The flight controller of a spraying drone sits above the power board, on a small platform. Design that platform; positions are from the board's centre.

- Controller: 68 x 44 mm, 60 g, stuck to a 64 x 40 mm foam pad at the centre.
- Supports: four spacers tapped M3 at (±48, ±48), with their tops in one plane.
- A battery switch with cooling fins reaches to 5 mm below that plane.
- Leads rise from the board beside the controller and must get past.
- Landings at 3 g: about 1.8 N from the controller.
- The space is sheltered from spray.
- One for each aircraft, 120 a year.

The load is tiny, so the shape follows the controller, the four spacers and the leads that must pass. A 72 x 48 mm centre carries the pad with a small margin, and four arms 8 mm wide run out along the diagonals to the spacers. The spaces between the arms stay open for leads and for air from the switch.

Laser-cut 7075-T6 of 2 mm gives the whole piece in one flat cut, and the 5 mm above the fins stays free. Each arm is about 34 mm long beyond the centre. Even if its outer end is free to turn, four arms give 4 x 3EI/L³, about 117 N/mm, so 1.8 N moves the deck by less than 0.02 mm.

The arms' ends are round about their 3.4 mm holes, which leaves 2.3 mm of metal beside each screw.

CAD program (CadQuery, mm):

```python
"""Controller deck."""

from math import atan2, degrees, hypot
import cadquery as cq

CLEAR = {3: 3.4, 4: 4.5, 5: 5.5}  # clearance holes by thread
PLATE_T = 2
BOARD_HOLES = [(x, y) for x in (-48, 48) for y in (-48, 48)]
FC_L = 68
FC_W = 44

deck = (
    cq.Workplane("XY")
    .box(FC_L + 4, FC_W + 4, PLATE_T, centered=(True, True, False))
    .edges("|Z")
    .fillet(4)
)
for x, y in BOARD_HOLES[:2]:
    arm = (
        cq.Workplane("XY")
        .slot2D(2 * hypot(x, y) + 8, 8, degrees(atan2(y, x)))
        .extrude(PLATE_T)
    )
    deck = deck.union(arm)

deck = deck.cut(
    cq.Workplane("XY").pushPoints(BOARD_HOLES).circle(CLEAR[3] / 2).extrude(PLATE_T)
)

result = deck
```
